Inside a robot's elbow, a 10.5 mm bundle of fine wires and hoses enters the free end of a thin aluminium tube. The tube turns up to 200° each way while the bundle bends away to the side. The tube's bare rim would cut it. Design what goes on that end.
- Tube: 17.8 mm outside, 16 mm bore.
- Spinning screw heads come to 7.5 mm behind the tube's end, further out than its surface.
- A motor plate's corner comes to 12.8 mm from the tube's axis.
- It must stay on by itself, and go on after the tube is in place.
- Greased wires, dry air, no load but the bundle's rub.
- Yearly need: 1,000.

Acetal is slippery and too soft to cut the wires, and it turns cleanly from bar, so no mould is needed for such a small ring.

The ring grips the last 5 mm of the tube. Its bore is 17.6 mm on a 17.8 mm tube, a press fit of 0.2 mm. A press of 0.08 mm would be too little for it to stay on by itself: acetal creeps and in time gives up about half of it, and 30 °C of warmth takes another 0.05 mm, as acetal grows more than aluminium. Of the 0.2 mm press about 0.05 mm is still left when old and warm, so it needs no screw or glue; the ring is warmed to 80 °C to go on easily. A small inner step stops it on the tube's end and continues the 16 mm bore. Gripping only 5 mm leaves 2.5 mm to the spinning screw heads behind.

In front it reaches 3.5 mm past the tube, and there the bore opens with a 2.8 mm radius, so the bundle bends over a round and not over the tube's 0.9 mm rim. The outside is 23.4 mm; the press swells it to about 23.6 mm, which keeps it 1 mm clear of the motor plate. A 0.3 mm lead-in helps it start by hand.

CAD program (CadQuery, mm):

```python
"""Bell mouth. Pressed on the J4 tube's free end, which lies on z = 0."""

import cadquery as cq

J4_TUBE_D = 17.8
J4_TUBE_BORE = 16
MOUTH_D, MOUTH_GRIP, MOUTH_R = 23.4, 5, 2.8

lead_in = 0.3
inner, seat = J4_TUBE_BORE / 2, J4_TUBE_D / 2 - 0.1  # a press of 0.2 on the diameter, as acetal creeps

mouth = (
    cq.Workplane("XZ")
    .moveTo(seat, 0)
    .lineTo(inner, 0)
    .lineTo(inner, 3.5 - MOUTH_R)
    .tangentArcPoint((MOUTH_R, MOUTH_R), relative=True)
    .lineTo(MOUTH_D / 2 - lead_in, 3.5)
    .lineTo(MOUTH_D / 2, 3.5 - lead_in)
    .lineTo(MOUTH_D / 2, -MOUTH_GRIP)
    .lineTo(seat + lead_in, -MOUTH_GRIP)
    .lineTo(seat, -MOUTH_GRIP + lead_in)
    .close()
    .revolve(360, (0, 0, 0), (0, 1, 0))
)

result = mouth
```
